The base carries a linear motor stage's guides, magnets and encoder tape. Datum: centre of the underside; x along travel, z up; heights are seats.
- Machine: DIN 508 M6 nuts for 8 mm slots, sliding lengthwise at y ±62.5; 5 mm dowels at x ±150.
- Rails 15 wide: y ±42, z 20, parallel within 0.03; M4 at x ±30/±90/±150. Greased blocks pass above z 24.5, within y ±59.
- Magnet track 60 × 336: z 11; M4 at y ±25.5, x −150/−90/−30/18/78/138.
- Tape 6 wide: y 65.35, z 33, free of grease. Read head and bracket pass above z 34.9, y 57 to 71.7.
- End plates, z 0.5 up: x ±185, but ±189 outside y ±68; M6 at y ±14, z 6 and y ±36/±47.5, z 14.5; M5 earth at y 0, z 6.
- Side covers: z 22.5, y ±76 to ±78; screw bosses inside reach in to y ±69.7 at z 26.2 to 33.8.
- Crash: 6.5 kN outward on an end plate at z 48.
- 3.5 kg at most; isopropanol; 400 a year.

Rails, magnets and tape need long seats at three heights, and the machine needs slots below. I chose an extrusion in 6063-T6, because slots, gutters and ledge then come with the section. It weighs about 2,380 mm² × 378 mm × 2.7 g/cm³ = 2.4 kg; steel would weigh 7.0 kg.

The underside is milled first. Standing on it, the base gets all its seats in one set-up, which keeps the rails parallel.

The slots are 20 wide with 8.2 mouths, and open at the ends so that nuts slide in. Shoulders 2.5 high beside the rail seats give a rail its line and stay 2 mm below the blocks. Outside them, gutters 7 wide catch spent grease. A kerb 1.5 high guards the tape, which is laid along it.

A crash pries the end plate about its foot: 6,500 × 47.5/(4 × 14) = 5.5 kN in each upper M6 screw, so those threads are 15 deep. Lips at the corners reach into the end plates' steps.

CAD program (CadQuery, mm):

```python
"""Base."""

import cadquery as cq

LENGTH = 384
WIDTH = 156
SHEET = 2
TAP_DRILL = {2.5: 2.05, 3: 2.5, 4: 3.3, 5: 4.2, 6: 5}
RUN_OUT = 2.5  # drilled hole beyond a blind thread


def mirrored(points):
    return [(side * u, v) for side in (-1, 1) for u, v in points]


def grid(us, vs):
    return [(u, v) for v in vs for u in us]


END_T = 7
END_LIP = 3
INSIDE, PROFILE_L = LENGTH - 2 * END_T, LENGTH - 2 * END_LIP
REBATE_Y = 68
BASE_SCREWS, END_THREAD = mirrored([(14, 6), (36, 14.5), (47.5, 14.5)]), 15  # M6, not sunk: a crash pries on them
BASE_H, LIP_R = 22.5, 7
BED_W, BED_Z, SEAT_Z = 61, 11, 20  # track bed and rail seats
SLOT_Y, SLOT_MOUTH, SLOT_LIP, SLOT_W, SLOT_DEPTH = 62.5, 8.2, 4.5, 20, 12.25  # profile slot 8: roll-in or DIN 508 M6 nuts
LOCATORS, LOCATOR_D = mirrored([(150, 0)]), 5  # H7, for the machine's dowels
LEDGE_Y, LEDGE_EDGE, LEDGE_Z, KERB_Z = 60.5, 69, 33, 34.5  # the scale lies above the raceways, behind a kerb
GUTTER_W, GUTTER_Z = 7, 19  # for spent grease
RAIL_Y = 42
RAIL_W = 15
RAIL_PITCH = 60
RAIL_THREAD = 10.5
RAIL_XS = [(i - 2.5) * RAIL_PITCH for i in range(6)]
RAIL_SCREWS = grid(RAIL_XS, (-RAIL_Y, RAIL_Y))
POLE = 12
POLES = 14
IRON_L = POLE * POLES
IRON_XS = (-IRON_L / 2, IRON_L / 2)
IRON_HOLES = grid((-66, -6, 54), (-25.5, 25.5))  # nearer the north end, so that a section fits one way round
TRACK_SCREWS = [(x + u, v) for x in IRON_XS for u, v in IRON_HOLES]
SCALE_W = 6
READER_W = 12.7
BRACKET_Y = 57
SCALE_Y = BRACKET_Y + SHEET + READER_W / 2
KERB_EDGE = SCALE_Y - SCALE_W / 2  # the tape is laid along it
FRAME_EARTH = (0, 6)


def threads(plane, points, d, depth):
    """The room of blind tapped holes; the plane's normal points out of the work."""
    thread = cq.Workplane(plane).pushPoints(points).circle(d / 2).extrude(-depth)
    pilot = cq.Workplane(plane).pushPoints(points).circle(TAP_DRILL[d] / 2).extrude(-depth - RUN_OUT)
    return thread.union(pilot)


def section():
    """A workplane across the profile, at its end."""
    return cq.Workplane("YZ", origin=(-PROFILE_L / 2, 0, 0))


def base_profile():
    """The extrusion."""
    seat_y = RAIL_Y + RAIL_W / 2
    body = (
        section()
        .polyline(
            [
                (-WIDTH / 2, 0),
                (WIDTH / 2, 0),
                (WIDTH / 2, BASE_H),
                (LEDGE_EDGE, BASE_H),
                (LEDGE_EDGE, LEDGE_Z),
                (KERB_EDGE, LEDGE_Z),
                (KERB_EDGE, KERB_Z),
                (LEDGE_Y, KERB_Z),
                (LEDGE_Y, BASE_H),
                (seat_y, BASE_H),
                (seat_y, SEAT_Z),
                (BED_W / 2, SEAT_Z),
                (BED_W / 2, BED_Z),
                (-BED_W / 2, BED_Z),
                (-BED_W / 2, SEAT_Z),
                (-seat_y, SEAT_Z),
                (-seat_y, BASE_H),
                (-WIDTH / 2, BASE_H),
            ]
        )
        .close()
        .extrude(PROFILE_L)
    )
    slots = (
        section()
        .pushPoints(mirrored([(SLOT_Y, (SLOT_LIP + SLOT_DEPTH) / 2)]))
        .rect(SLOT_W, SLOT_DEPTH - SLOT_LIP)
        .extrude(PROFILE_L)
        .edges("|X")
        .fillet(1)
    )
    mouths = (
        section()
        .pushPoints(mirrored([(SLOT_Y, SLOT_LIP)]))
        .rect(SLOT_MOUTH, 2 * SLOT_LIP)
        .extrude(PROFILE_L)
    )
    gutters = (
        section()
        .pushPoints(mirrored([(LEDGE_Y - GUTTER_W / 2, GUTTER_Z + BASE_H / 2)]))
        .rect(GUTTER_W, BASE_H)
        .extrude(PROFILE_L)
        .edges("|X")
        .fillet(2)
    )
    return body.cut(slots).cut(mouths).cut(gutters)


# the end plates sit between two lips
rebates = (
    cq.Workplane("XY")
    .pushPoints(mirrored([(INSIDE / 2 + 10, 0)]))
    .rect(20, 2 * (REBATE_Y + LIP_R))
    .extrude(KERB_Z)
    .edges("|Z")
    .fillet(LIP_R)
)

base = (
    base_profile()
    .cut(rebates)
    .copyWorkplane(cq.Workplane("XY", origin=(0, 0, BED_Z)))
    .pushPoints(TRACK_SCREWS)
    .hole(4)
    .copyWorkplane(cq.Workplane("XY", origin=(0, 0, BED_Z)))
    .pushPoints(LOCATORS)
    .hole(LOCATOR_D)
)
base = base.cut(threads(cq.Plane(origin=(0, 0, SEAT_Z)), RAIL_SCREWS, 4, RAIL_THREAD))
for side in (-1, 1):
    end = cq.Plane(origin=(side * INSIDE / 2, 0, 0), xDir=(0, side, 0), normal=(side, 0, 0))
    base = base.cut(threads(end, BASE_SCREWS, 6, END_THREAD))
    base = base.cut(threads(end, [FRAME_EARTH], 5, END_THREAD))

result = base
```
